- The front support wheel of a robot vacuum cleaner, in a fork that swivels freely.
- Axle: a fixed steel pin, 2 mm across, 9 mm above the floor.
- Fork cheeks: 11.8 mm apart inside. The fork's ceiling is 20 mm above the floor, the head of its stem 18.7 mm.
- Load: up to half the robot's weight, 13.5 N.
- Speed: 0.3 m/s, about 320 rpm; the fork often turns round on the spot.
- Hard floors, which must not be scratched. Hair, grit and some water.
- 60,000 a year, one in each robot.

The axle's height fixes the diameter at 18 mm; the rest is free. PA6 runs on a bare steel pin without a bushing. With a hub 11 mm long, the pressure is only 13.5 / (2 × 11) = 0.6 MPa. The bore is 2.15 mm, and 0.4 mm stays free at each cheek.

A flat tread of full width would scrub whenever the fork turns. I keep just 2.4 mm of it at full diameter and let both sides fall away to rounded edges.

A solid roller would sink as it cools and go out of round. Both faces are therefore hollowed, down to a 2 mm web between hub and rim. The rim is 2.2 mm thick at the middle of the tread.

It is injection moulded, parted at the edge of the flat tread, with a pin gate on the web. There its scar lies 4.5 mm below the hub's ends and touches neither the floor nor a cheek.

The part in build123d (millimetres):

```python
"""Caster roller. Drawn with its axle along z and the origin at its middle; in the robot the axle lies level, 9 above the floor."""

from build123d import *

PIN_BORE = 2.15
CASTER_R = 9
CASTER_W = 11


def poly(*corners):
    """A polygon; a third number rounds that corner."""
    points = [c[:2] for c in corners]
    if sum(a[0] * b[1] - a[1] * b[0] for a, b in zip(points, points[1:] + points[:1])) < 0:
        points.reverse()
    with BuildSketch() as sketch:
        Polygon(*points, align=None)
        for x, y, r in (c for c in corners if len(c) == 3 and c[2]):
            fillet(sketch.vertices().sort_by_distance((x, y, 0))[0], r)
    return sketch.sketch


def spun(corners, centre=(0, 0)):
    """A section in (r, z), revolved about the z axis. The seam lies toward -y."""
    return Pos(*centre) * Rot(0, 0, -90) * Solid.revolve(Plane.XZ * poly(*corners).face(), 360, Axis.Z)


def turned(corners, *centres, mode=Mode.ADD):
    add([spun(corners, centre) for centre in centres or [(0, 0)]], mode=mode)


w = CASTER_W / 2
half = [(PIN_BORE / 2, w), (2.8, w), (2.9, 1), (CASTER_R - 2.2, 1), (CASTER_R - 2.1, w - 0.2), (CASTER_R - 0.7, w - 0.2, 0.8)]
with BuildPart() as roller:
    turned([*half, (CASTER_R, 1.2), (CASTER_R, -1.2), *((r, -z, *rest) for r, z, *rest in reversed(half))])

result = roller.part
```
